- Job: carries the slewing drive of a manipulator arm on top of its stand, and centres it.
- Below: a flat steel hub plate with a 150 mm bore and sixteen 13.5 mm holes on a 220 mm circle, the first at 11.25° from the forward axis. M12 screws come up through them.
- Above: the drive's fixed ring, 150 mm bore and 300 mm outside, with sixteen M12 threads in line with those holes. It must sit flat and central within 0.2 mm.
- Beyond 200 mm radius the drive's motor flange swings round, 3 mm lower than the ring's face. It must pass over a stop on the hub that is 15 mm high and starts at 175 mm radius.
- Cables up to 14 mm thick pass through the middle.
- Loads: 4.3 kNm tilting, 3 kNm twisting.
- 20 a year, for indoor use.

Height comes first. The stop takes 15 mm and the motor flange hangs 3 mm, so a 20 mm riser leaves 2 mm between them.

The outside is 320 mm. That supports the whole 300 mm ring and stays 15 mm clear of the stop. A spigot 149.8 mm across and 5 mm high centres the ring, with a 0.5 mm lead-in. The 130 mm bore leaves a spigot wall of almost 10 mm and ample room for cables.

Tilting loads the worst screw with 4 × 4.3 kNm / (16 × 0.22 m) = 4.9 kN, which is little for an M12. The sixteen holes are plain 13.5 mm clearance.

I mill it from S355 plate thicker than 25 mm, because the spigot stands above the seat. S355 welds readily to the hub. Welding will pull the face, so the seat and spigot get their last cut afterwards.

The part in CadQuery (millimetres):

```python
"""Hub riser."""

import cadquery as cq

LEAD_IN = 0.5
CLEAR = {3: 3.4, 4: 4.5, 5: 5.5, 6: 6.6, 8: 9, 10: 11, 12: 13.5}
HUB_BORE = 150
RISER_D, SEAT_T = 320, 20
SEAT_BORE, SEAT_SPIGOT, SEAT_PLAY = 130, 5, 0.2  # the spigot centres the drive; it and the seat get their last cut after welding
SLEW_BOLTS = 16
RING_CIRCLE = 220

seat = (
    cq.Workplane("XY")
    .circle(RISER_D / 2)
    .extrude(SEAT_T)
    .faces(">Z")
    .workplane()
    .circle((HUB_BORE - SEAT_PLAY) / 2)
    .extrude(SEAT_SPIGOT)
    .faces(">Z")
    .edges()
    .chamfer(LEAD_IN)
    .faces(">Z")
    .workplane()
    .hole(SEAT_BORE)
    .faces(">Z")
    .workplane()
    .polarArray(RING_CIRCLE / 2, 180 / SLEW_BOLTS, 360, SLEW_BOLTS)
    .hole(CLEAR[12])
)

result = seat
```
